- Job: keeps the inner rings of a lift motor's two ball bearings apart, so that the screw clamping them together doesn't load the balls.
- Shaft through both rings: 12.01 mm diameter.
- Facing sides of the inner rings: 14 mm apart. Each ring is 17.1 mm across outside; the fixed outer rings begin at 17.5 mm.
- The bore of the motor base between the bearings is 25 mm and stands still.
- Load: steady axial clamping from an M5 screw, up to 5 kN.
- Motion: turns with the shaft, up to 5,100 rpm.
- Environment: cooling air with dust passes through the motor.
- Needed: 1,200 a year.

This is a plain tube loaded only in compression, so it is turned from 6061 bar and anodised. The length is the one size that matters to the bearings: 14 mm, with both ends faced square so that the rings aren't tilted.

The bore is 12.1 mm. That leaves 0.09 mm over the shaft, enough to slide on by hand without running visibly off centre.

The outside is 15.5 mm. It bears on the inner rings alone and stays 1 mm per side clear of the outer rings, which don't turn. The remaining wall of 1.7 mm has a section of 74 mm², so 5 kN gives 68 MPa, well below the alloy's yield of about 240 MPa.

The model, in FreeCAD:

```python
"""Bearing sleeve. Between the inner rings, so that the retainer's screw doesn't load the balls."""

import FreeCAD as App
import Part
from FreeCAD import Vector

MOTOR_BEARING, MOTOR_BEARINGS_Z = (12, 28, 8, 17.1), (3, 25)
SLEEVE_PROFILE = [(6.05, MOTOR_BEARINGS_Z[0] + MOTOR_BEARING[2]), (7.75, MOTOR_BEARINGS_Z[0] + MOTOR_BEARING[2]), (7.75, MOTOR_BEARINGS_Z[1]), (6.05, MOTOR_BEARINGS_Z[1])]

profile = [Vector(x, 0, z) for x, z in SLEEVE_PROFILE]

face = Part.Face(Part.makePolygon(profile + profile[:1]))
piece = face.revolve(Vector(0, 0, 0), Vector(0, 0, 1), 360)

result = piece
Part.show(result)
```
